This piece anchors the hinge of a padlock hasp to a wooden door outdoors, and 200,000 are needed a year. Measured from the hinge axis, which lies 4.15 mm above the door, it carries a 4 mm pin between two swinging knuckles of 4.15 mm radius set 19.8 mm apart; the closed strap above it is 39.5 mm wide (35.1 mm from 12.7 to 22.7 mm out), has a cut-out reaching 4.5 mm from the axis, and its underside falls from 6.3 mm above the door at the axis to 3.5 mm at 72 mm, while the staple's plate begins at 67.5 mm. The strap must hide every fixing, and the pin pulls with 500 N either along the door toward that plate or straight off the door.

Two pulls of 500 N decide this piece, and the one straight off the door is the worse. It is 2 mm 304 strip from a progressive die, with one knuckle curled up round a 4.3 mm bore. The knuckle is 19.2 mm long, which leaves 0.6 mm of end play.

The neck starts to widen about 3.5 mm from the axis, where the swinging knuckles curve clear of the 2 mm sheet. The pull along the door gives 136 MPa in the neck.

Four 4 mm countersunk wood screws hold the leaf. One sits 10 mm behind the axis to hold the knuckle down, two sit 12.5 mm either side of the centre line, and one is near the far end. The side seats reach 16.5 mm out, inside the strap's narrowest half-width of 17.55 mm.

Straight off the door, the section at the first screw sees about 230 MPa. Annealed 304 yields at 215, so it would take a set from about 470 N and miss the load by 6%. The strip is therefore cold-rolled 304 with a proof stress of at least 350 MPa, 1.5 times what the section sees. This light temper still takes the curl, but it springs back more, so the die must overbend the knuckle.

The model, in FreeCAD:

```python
"""Leaf. Origin on the mounting face, under the pin."""

import FreeCAD as App
import Part
from FreeCAD import Vector

SHEET = 2  # strap, leaf and staple plate; the leaf's strip is cold-rolled 304, proof stress at least 350 MPa
EDGE_R = 1  # smallest corner of a punch
SCREW_D, SINK_D = 5.2, 8  # 90 degree seats for 4 mm countersunk wood screws (DIN 7997)
PIN_D, PIN_PLAY = 4, 0.3  # a thin pin keeps the pull close to the sheet, which bends less
BORE_R = (PIN_D + PIN_PLAY) / 2
KNUCKLE_R = BORE_R + SHEET
CURL = 295  # degrees: each knuckle ends just short of its sheet
GAP_W = 19.8
END_PLAY = 0.6
NECK_W = GAP_W - END_PLAY
LEAF_W, LEAF_FROM, LEAF_TO = 41, 7, 41.5
NECK_L, SHOULDER_W = 4.2, 32  # the neck widens as soon as it is past the strap's knuckles
SIDE_SCREWS_AT, SIDE_SCREWS_PITCH = 14.5, 25
MIDDLE_SCREWS_AT = (10, 33.5)  # the first holds the knuckle down against a pull off the door
LEAF_HOLES = [(way * SIDE_SCREWS_PITCH / 2, -SIDE_SCREWS_AT) for way in (-1, 1)] + [(0, -at) for at in MIDDLE_SCREWS_AT]

half = [
    (NECK_W / 2, 0),
    (NECK_W / 2, -NECK_L),
    (SHOULDER_W / 2, -LEAF_FROM),
    (LEAF_W / 2, -LEAF_FROM),
    (LEAF_W / 2, -LEAF_TO),
]
outline = half + [(-x, y) for x, y in reversed(half)]

wire = Part.makePolygon([Vector(x, y, 0) for x, y in outline + outline[:1]])
leaf = Part.Face(wire).extrude(Vector(0, 0, SHEET))

# upright edges, except the two where the knuckle begins
corners = [
    e for e in leaf.Edges
    if e.BoundBox.ZLength > SHEET / 2 and e.BoundBox.YMax < -NECK_L / 2
]
leaf = leaf.makeFillet(EDGE_R, corners)

# middle knuckle, curled up
section = Part.makePolygon([
    Vector(-NECK_W / 2, 0, 0),
    Vector(NECK_W / 2, 0, 0),
    Vector(NECK_W / 2, 0, SHEET),
    Vector(-NECK_W / 2, 0, SHEET),
    Vector(-NECK_W / 2, 0, 0),
])
knuckle = Part.Face(section).revolve(Vector(0, 0, KNUCKLE_R), Vector(1, 0, 0), CURL)
leaf = leaf.fuse(knuckle).removeSplitter()

for x, y in LEAF_HOLES:
    hole = Part.makeCylinder(SCREW_D / 2, SHEET, Vector(x, y, 0))
    sink = Part.makeCone(0, SINK_D / 2, SINK_D / 2, Vector(x, y, SHEET - SINK_D / 2))
    leaf = leaf.cut(hole).cut(sink)

result = leaf
Part.show(result)
```
